- Holds a touch screen in a truck's control panel from behind. Datum: the panel's outer face z = 0, the screen's middle x = y = 0.
- The panel is 2 mm thick, with a 95 × 151 mm cut-out.
- The screen's bezel, 104 × 160 mm, rests on the outer face. Its body, 94 × 150 mm, reaches back to z = −26.
- In the body's back are two M4 threads at y = ±45.
- A 6 mm lead leaves the back at x = 30, y = 60.
- The panel must show no screws, and the screen must come out for service.
- Load: the screen's 450 g and finger pressure.
- 300 a year.

The bezel already stops the screen from falling inward, so the clamp only has to stop it coming out. A U-shaped strap does that: it is screwed to the screen's back, and its legs stand against the panel's rear face.

It is laser-cut from 1.5 mm galvanised sheet and folded twice; the zinc saves painting. The strap is 30 mm wide, which keeps it 12 mm from the lead. Two 4.5 mm holes match the screen's threads.

The legs stand 78.5 mm from the middle inside, 3 mm beyond the cut-out's edge, so they always land on the panel. They end at z = −2, exactly at its rear face, and are 0.5 mm longer than the way from there to the screen's back. Without that extra length the screen would have no play but no preload either. How firmly it sits would depend on the folds' tolerance: legs that come out 0.3 mm short would leave the screen 0.3 mm loose, and it would rattle as the truck drives. The strap is drawn before its screws are tightened, with its middle at z = −26.5, 0.5 mm behind the screen. The screws then pull its middle up to the screen's back, and the bent strap presses each leg on the panel with about 65 N. Legs that are 0.3 mm short still press with about 26 N each, against the screen's weight of 4.4 N. The first pieces still need a trial fit.

CAD program (build123d, mm):

```python
"""Screen clamp."""

import math
from build123d import *

SIDES = (-1, 1)
CLEAR = {3: 3.4, 4: 4.5, 5: 5.5, 6: 6.6, 8: 9, 10: 11, 12: 13.5, 16: 17.5}
PANEL_T = 2
SCREEN_BODY = (94, 150, 26)
SCREEN_SCREW = 45
CLAMP_T = 1.5
CLAMP_GAP = 0.5  # behind the screen's back, until the screws close it and so preload the legs


def polar(r, degrees, centre=(0, 0)):
    return centre[0] + r * math.cos(math.radians(degrees)), centre[1] + r * math.sin(math.radians(degrees))


Y = Vector(0, 1, 0)
Z = Vector(0, 0, 1)


def circles(d, points):
    with Locations(*points):
        Circle(d / 2, mode=Mode.SUBTRACT)


def flange(a, b, out, toward, t, r, leg, angle=90):
    """A bend on the sheet's edge a-b, which lies in its inner face; leg counts from the bend's end."""
    plane = Plane(a, x_dir=out, z_dir=Vector(out).cross(toward))
    with BuildSketch(plane, mode=Mode.PRIVATE) as section:
        with Locations((0, r)):
            Circle(r + t)
            Circle(r, mode=Mode.SUBTRACT)
            Polygon((0, 0), *(polar(2 * (r + t), k * angle / 2 - 90) for k in range(3)), align=None, mode=Mode.INTERSECT)
        with Locations(Location(polar(r, angle - 90, (0, r)), angle)):
            Rectangle(leg, t, align=(Align.MIN, Align.MAX))
    return Solid.extrude(section.sketch.face(), Vector(b) - Vector(a))


t, half, floor = CLAMP_T, SCREEN_BODY[1] / 2 + 2, -SCREEN_BODY[2] - CLAMP_GAP
with BuildPart() as clamp:
    with BuildSketch(Plane.XY.offset(floor)):
        Rectangle(30, 2 * half)
        circles(CLEAR[4], [(0, s * SCREEN_SCREW) for s in SIDES])
    extrude(amount=-t)
    for s in SIDES:
        add(flange((-15, s * half, floor), (15, s * half, floor), s * Y, Z, t, t, -floor - t - PANEL_T))

result = clamp.part
```
